Please design one small guide that serves in two places on a blotter.

In the 4 mm lid it guides a test lead down to an upright 4 mm plug. In the 3 mm frame below, it surrounds that plug's foot and keeps spilt buffer away. Both sheets are acrylic, with a 15 mm hole on the plug's axis, and the guide stays in for good. The lead's sleeve is 8.5 mm across and must pass freely in both. In the frame, a metal tab lies 4.6 mm below the sheet's top face and mustn't be touched. In the lid, a slot begins 10.2 mm from the axis. It should mark the positive side. With two in each unit, that's 600 a year.

The thinner sheet has the tab behind it, so the spigot's length comes from there: 4 mm fills the lid exactly and, in the frame, still ends 0.6 mm above the tab. One part then fits both.

The bore is 11 mm, which gives the 8.5 mm sleeve 1.25 mm all round, with a 0.5 mm chamfer at the mouth. The spigot is 14.8 mm, leaving 0.1 mm a side for cement in the 15 mm hole and a wall of 1.9 mm.

The head is 20 mm across, just short of the slot, and covers the cement joint. It stands 5 mm high, so a puddle on the frame has to be deeper than that to reach the plug. A 3 mm round takes off its outer edge.

All of it is round, so it's turned from red acrylic rod: spigot and bore first, then the head. The colour marks the positive lead.

CAD program (CadQuery, mm):

```python
"""Lead bush."""

import cadquery as cq

LID_T = 4
BUSH_D, BUSH_H, BUSH_R, BUSH_BORE, BUSH_CHAMFER = 20, 5, 3, 11, 0.5
BUSH_SEAT, CEMENT = 15, 0.2

bush = (
    cq.Workplane("XY")
    .circle(BUSH_D / 2)
    .extrude(BUSH_H)
    .faces(">Z")
    .edges()
    .fillet(BUSH_R)
    .union(cq.Workplane("XY").circle((BUSH_SEAT - CEMENT) / 2).extrude(-LID_T))
    .faces(">Z")
    .workplane(origin=(0, 0, BUSH_H))
    .hole(BUSH_BORE)
    .faces(">Z")
    .edges(cq.selectors.RadiusNthSelector(0))
    .chamfer(BUSH_CHAMFER)
)

result = bush
```
